Spray nozzles hang under four of a drone's motors and get knocked by crops and careless hands. Each hangs on a rubber tube that gives way. This part joins that tube to the motor housing. The datum is the housing's lower face, z = 0, on the motor's axis.

- Housing: two M3 tapped holes at y ±15, 6 mm deep.
- Rubber tube: 13 mm bore, 21 mm outside, 56 mm long, pushed on from below by hand and held by its own grip.
- The nozzle's rod sits in the same tube, its top at z −35. The rubber between must be free to bend.
- Load: a nozzle and rod of under 100 g, with sideways knocks.
- Exchangeable with a hex key.
- Chemicals and water; 16,000 a year.

The rubber needs something to grip and the housing something to screw to, so the part is a flange with a spigot. PA6-GF30 moulds both at once and doesn't corrode in fertiliser.

The spigot tapers from 14.4 to 14.0 mm. In a 13 mm bore that stretches the rubber by about a tenth, and the taper doubles as draft. It ends at z −25, which leaves 10 mm of bare rubber above the rod: that is where the joint bends. A small chamfer helps the tube on.

The flange is 4 mm thick, so an M3 × 8 screw gets 4 mm of thread in the housing. At y ±15 the screw heads just clear the stretched tube. A 9 mm tapered hole through the middle keeps the spigot's wall near 3 mm, so it cools without sinks.

The part in OpenSCAD (millimetres):

```openscad
// Nozzle mount. z = 0 lies against the motor housing's lower face.

$fn = 96;
eps = 0.01;

DRAFT = 1.0;       // the flange's edge and the middle hole
DEEP_DRAFT = 0.6;  // the spigot
NOZZLE_SCREWS = [[0, -15], [0, 15]];
ROD_D = 14;
MOUNT_FLANGE = 4;
MOUNT_SPIGOT = 25;
SPIGOT_CHAMFER = 0.8;

// An outline from its half at +y.
function both_ways(points) = concat(
    points,
    [for (i = [len(points) - 1 : -1 : 0]) [points[i][0], -points[i][1], points[i][2]]]
);

function xy(p) = [p[0], p[1]];
function unit(v) = v / norm(v);

// The centre of the rounding, r in radius, at corner p between corners a and b.
function round_centre(a, p, b, r) =
    let (u = unit(a - p), v = unit(b - p))
    p + unit(u + v) * r / (norm(u - v) / 2);

// A convex plate through corners [x, y, radius], from z = 0 down to -h;
// its sides lean in by taper on the way.
module prism(points, h, taper = 0) {
    n = len(points);
    hull()
        for (i = [0 : n - 1]) {
            r = points[i][2];
            c = round_centre(xy(points[(i + n - 1) % n]), xy(points[i]), xy(points[(i + 1) % n]), r);
            translate([c[0], c[1], -h])
                cylinder(h = h, r1 = r - h * tan(taper), r2 = r);
        }
}

// Round holes from z0 down to z1, d across at z0.
module bore(d, z0, z1, at = [[0, 0]], taper = 0) {
    for (place = at)
        translate([place[0], place[1], z1 - eps])
            cylinder(
                h = z0 - z1 + 2 * eps,
                r1 = d / 2 - (z0 - z1 + eps) * tan(taper),
                r2 = d / 2 + eps * tan(taper)
            );
}

module spigot() {
    r = (ROD_D + 0.4) / 2;
    r_end = r - (MOUNT_SPIGOT - MOUNT_FLANGE) * tan(DEEP_DRAFT);
    rotate_extrude()
        polygon([
            [0, -MOUNT_SPIGOT],
            [r_end - SPIGOT_CHAMFER, -MOUNT_SPIGOT],
            [r_end + SPIGOT_CHAMFER * sin(DEEP_DRAFT), -MOUNT_SPIGOT + SPIGOT_CHAMFER * cos(DEEP_DRAFT)],
            [r, -MOUNT_FLANGE],
            [r, -MOUNT_FLANGE + eps],
            [0, -MOUNT_FLANGE + eps]
        ]);
}

module mount() {
    difference() {
        union() {
            prism(both_ways([[12, 4, 9], [4.5, 20.5, 4], [-4.5, 20.5, 4], [-12, 4, 9]]), MOUNT_FLANGE, DRAFT);
            spigot();
        }
        bore(9, 0, -MOUNT_SPIGOT, taper = DRAFT);
        bore(3.4, 0, -MOUNT_FLANGE, NOZZLE_SCREWS);
    }
}

mount();
```
